The frame and coils of a 1,300 kg dry-type transformer stand on four hollow legs. This part joins one leg to the base. Datum: the leg's axis; "outward" is away from the transformer's middle.

1. The leg is a steel tube, 80 mm across the base channel and 40 along it, with 5 mm walls. Its upper end is closed by welding.
2. The channel's flat top is 100 wide, centred on the leg. It has two 14 mm holes for M12 bolts, 39 outward of the leg's axis and 18 to either side.
3. When a crane lifts the unit, core and base hang from the four feet: 1.6 kN each, or 3.2 kN if only two carry.
4. The bolts must come undone with a spanner while the leg is in place.
5. Indoor use; 2,400 a year.

The hard case is lifting, when the bolts pull down on a plate held only at the leg. The bolts stand 19 mm outside the leg's face. With 3.2 kN the moment there is 61 N m, and a plate 96 wide and 10 thick bears 61,000 / 1,600 = 38 MPa. S235 is ample.

The plate is 96 x 84, so it stays on the 100 wide channel. It leaves 8 to 9 mm on three sides of the leg for a fillet weld. On the fourth side a 24 mm washer sits 7 clear of the leg, which leaves room for weld and spanner.

A third 14 mm hole, on the leg's axis, vents the tube, since its other end is closed. It is the same size as the bolt holes. The outline with 5 mm corners and all three holes are laser cut in one go; tumbling breaks the edges before the plate is welded and painted.

The model, in CadQuery:

```python
"""Foot plate. The origin is the middle of its underside, 13 outward of the leg's axis; +Y is outward and +Z up."""

import cadquery as cq

PACKETS = [(120, 72), (115, 77), (110, 81), (100, 88), (90, 93), (75, 99), (60, 105)]
CORE_Y = PACKETS[-1][1]
STRIP_T = 4
TIE_T = 6
TUBE_W = 40
CLAMP_IN = CORE_Y + STRIP_T + TIE_T
CLAMP_Y = CLAMP_IN + TUBE_W / 2
FOOT_L, FOOT_W, FOOT_T, FOOT_R, FOOT_Y = 96, 84, 10, 5, 148
FOOT_BOLT_X, FOOT_BOLT_Y = 18, 174
M12_HOLE = 14

foot = (
    cq.Workplane("XY")
    .rect(FOOT_L, FOOT_W)
    .extrude(FOOT_T)
    .edges("|Z")
    .fillet(FOOT_R)
    .faces(">Z")
    .workplane(origin=(0, 0, 0))
    .pushPoints([(x, FOOT_BOLT_Y - FOOT_Y) for x in (-FOOT_BOLT_X, FOOT_BOLT_X)] + [(0, CLAMP_Y - FOOT_Y)])
    .hole(M12_HOLE)  # two bolts, and a vent for the leg
)

result = foot
```
